Below the outer door of a benchtop incubator, the front has to be closed off ahead of a drip trough and the door's cable, in 2,000 cabinets a year. Measured in mm from the cabinet's middle (x), its front frame (y, forward negative) and the bench (z), the part fixes to the base's turned-down edges at y -66 and x ±314, z 12 to 26.5 including a 3 mm outside bend radius at the top, whose front corners are cut back 12 mm square, and continues the cabinet's side faces at x ±315. The door's face lies at y -67 and its lower edge at z 89, with a screw head under it down to z 83 that must swing over freely; the part sees drips, wiping with 70% ethanol and the odd knock, but carries no weight.

One U-shaped strip closes the front and both returns, so there is no joint on the visible corners. It is 1 mm DC01, laser-cut, bent and powder-coated against drips and wiping.

The strip is 630 mm wide and 67 mm deep. That brings its front level with the door's face and its ends level with the cabinet's sides, while its inner faces lie on the base's edges. The lower edge is at z 12, level with the base's, which gives an 11.5 mm high flat band to weld.

The top stands at z 75. That leaves 14 mm under the door and 8 mm under the screw head, so the door swings over it even if it hangs a little low.

The two bends have an 11 mm inside radius. The curve fits into the 12 mm notches at the base's corners, so the base needs no rounded flange there.

CAD program (build123d, mm):

```python
"""Plinth; z = 0 is its lower edge, 12 above the bench."""

from build123d import *

WIDTH = 630
SHEET = 1
SKIRT = 12
FRONT, PLINTH_TOP, PLINTH_R = 67, 75, 12  # FRONT: door and plinth stand so far before the frame


def bent(t, r, *corners):
    """Section of bent sheet: one face runs through the corners, the metal lies to its left; r inside the bends."""
    face = [Vector(c) for c in corners]
    left = [(b - a).normalized().rotate(Axis.Z, 90) for a, b in zip(face, face[1:])]
    back = [p + (m + n) * t / (1 + m.dot(n)) for p, m, n in zip(face, [left[0], *left], [*left, left[-1]])]
    with BuildSketch() as section:
        Polygon(*face, *reversed(back), align=None)
        for k, radius in enumerate(r if isinstance(r, tuple) else [r] * (len(face) - 2), 1):
            inside, outside = (back[k], face[k]) if left[k - 1].cross(left[k]).Z > 0 else (face[k], back[k])
            fillet(section.vertices().sort_by_distance(inside)[0], radius)
            fillet(section.vertices().sort_by_distance(outside)[0], radius + t)
    return section.sketch


a = WIDTH / 2
with BuildPart() as plinth:
    with BuildSketch():
        add(bent(SHEET, PLINTH_R - SHEET, (-a, 0), (-a, -FRONT), (a, -FRONT), (a, 0)))
    extrude(amount=PLINTH_TOP - SKIRT)

result = plinth.part
```
